Design the arm that carries one motor of a racing quadcopter, a single shape that fits all four corners, 8,000 a year. Measure u from the craft's centre along the arm's diagonal and w across it, positive away from the fore-and-aft line: the motor sits at u = 117.5 with M3 screws on circles of 16 and 19 mm and a shaft clip that needs a 9 mm hole, and the root is clamped flat on a base plate by M3 screws at (33.5, 0) and (31, -10) and located by a 3 mm pin at (24.4, -18.0). The root may reach the fore-and-aft line, where it meets the next arm, but must clear a circuit board at the craft's centre: 37 mm square with its insulating sheet, its sides along and across that line, and with a tab 16.5 mm wide that reaches 35 mm out to one side. The motor lifts 10 N, and crashes knock it sideways.

One shape for four corners means a flat arm that works either way up, so it is routed from 4 mm carbon/epoxy laminate, 3K twill with its fibres along u and w, with plain through holes.

Lift bends it most just outside the base plate: 10 N x 76.5 mm / (13.7 x 4² / 6 mm³) = 21 MPa. From there it tapers to about 10.4 mm at the waist, then widens in long curves to the motor seat. Carbon is there for stiffness: at about 55 GPa the motor rises about 0.5 mm at full lift, where phenolic laminate, at 7 GPa, would let it rise about 4 mm.

Three slots, 3.2 mm wide, run from radius 8 to 9.5 and take both screw circles. A fourth would leave under 1 mm of edge. Two prongs and a side lobe finish the seat.

The root runs to the fore-and-aft line to reach the pin, 20 mm from the outer screw, which nearly halves the force of a side knock compared with the two screws alone. Its pin hole is 3.05 mm, so the arm lifts off by hand.

The part in FreeCAD (millimetres):

```python
"""Arm."""

import math

import FreeCAD as App
import Part
from FreeCAD import Vector

THICK = 4
M3_CLOSE = 3.1
M3_CLEAR = 3.2
DIAGONAL, ARM_ANGLE = 235, 45  # motor to motor across the craft, and a true X
MOTOR_U = DIAGONAL / 2
MOTOR_BORE = 9
MOTOR_PATTERN = (16, 19)  # 16 x 19 M3 pattern of 2204 to 2306 motors
MOTOR_SLOT_ANGLES = (-45, 45, 135)
ARM_SCREWS = [(33.5, 0), (31, -10)]


def along_arm(x, y, *radius):
    """A place on the base, as u and w of the rear right arm."""
    a = math.radians(ARM_ANGLE)
    return (x * math.cos(a) + y * math.sin(a), y * math.cos(a) - x * math.sin(a), *radius)


ROOT_X0, ROOT_X1, ROOT_PLAY = 21, 35.5, 0.1
DOWEL_AT = (30, 4.5)
DOWEL_SLIP = 3.05
ARM_ROOT = [(41, -9.2, 6), along_arm(ROOT_X1, ROOT_PLAY / 2, 1), along_arm(ROOT_X0, ROOT_PLAY / 2, 1),
            along_arm(ROOT_X0, 16.5, 4), (26.5, 4.5, 2)]  # u, w, radius
ARM_OUTLINE = ARM_ROOT + [(90, 4.5, 52), (109.5, 14.8, 7), (119, 9.8, 5), (128.8, 17.2, 4.5), (134.6, 11.6, 4.5),
                          (126, 0.3, 10), (135, -12, 4.5), (129.3, -17.8, 4.5), (102, -4, 55)]


def rounded(corners):
    """A face through corners (x, y, radius)."""
    points = [Vector(x, y, 0) for x, y, radius in corners]
    arcs = []
    for i, (x, y, radius) in enumerate(corners):
        corner = points[i]
        to_last = (points[i - 1] - corner).normalize()
        to_next = (points[(i + 1) % len(points)] - corner).normalize()
        half = to_last.getAngle(to_next) / 2
        inward = (to_last + to_next).normalize()
        setback = radius / math.tan(half)
        arcs.append((corner + to_last * setback,
                     corner + inward * (radius / math.sin(half) - radius),
                     corner + to_next * setback))
    edges = []
    for i, (start, middle, end) in enumerate(arcs):
        edges.append(Part.Arc(start, middle, end).toShape())
        edges.append(Part.LineSegment(end, arcs[(i + 1) % len(arcs)][0]).toShape())
    return Part.Face(Part.Wire(edges))


def slot(length, width):
    """A slot along x, length between its end centres."""
    h, r = length / 2, width / 2
    return Part.Face(Part.Wire([
        Part.LineSegment(Vector(-h, -r, 0), Vector(h, -r, 0)).toShape(),
        Part.Arc(Vector(h, -r, 0), Vector(h + r, 0, 0), Vector(h, r, 0)).toShape(),
        Part.LineSegment(Vector(h, r, 0), Vector(-h, r, 0)).toShape(),
        Part.Arc(Vector(-h, r, 0), Vector(-h - r, 0, 0), Vector(-h, -r, 0)).toShape(),
    ]))


arm = rounded(ARM_OUTLINE).extrude(Vector(0, 0, THICK))

holes = [Part.makeCylinder(MOTOR_BORE / 2, THICK, Vector(MOTOR_U, 0, 0))]
motor_slot = slot((MOTOR_PATTERN[1] - MOTOR_PATTERN[0]) / 2, M3_CLEAR).extrude(Vector(0, 0, THICK))
for a in MOTOR_SLOT_ANGLES:
    hole = motor_slot.copy()
    hole.translate(Vector(sum(MOTOR_PATTERN) / 4, 0, 0))
    hole.rotate(Vector(0, 0, 0), Vector(0, 0, 1), a)
    hole.translate(Vector(MOTOR_U, 0, 0))
    holes.append(hole)
for u, w in ARM_SCREWS:
    holes.append(Part.makeCylinder(M3_CLOSE / 2, THICK, Vector(u, w, 0)))
holes.append(Part.makeCylinder(DOWEL_SLIP / 2, THICK, Vector(*along_arm(*DOWEL_AT), 0)))

result = arm.cut(holes)
Part.show(result)
```
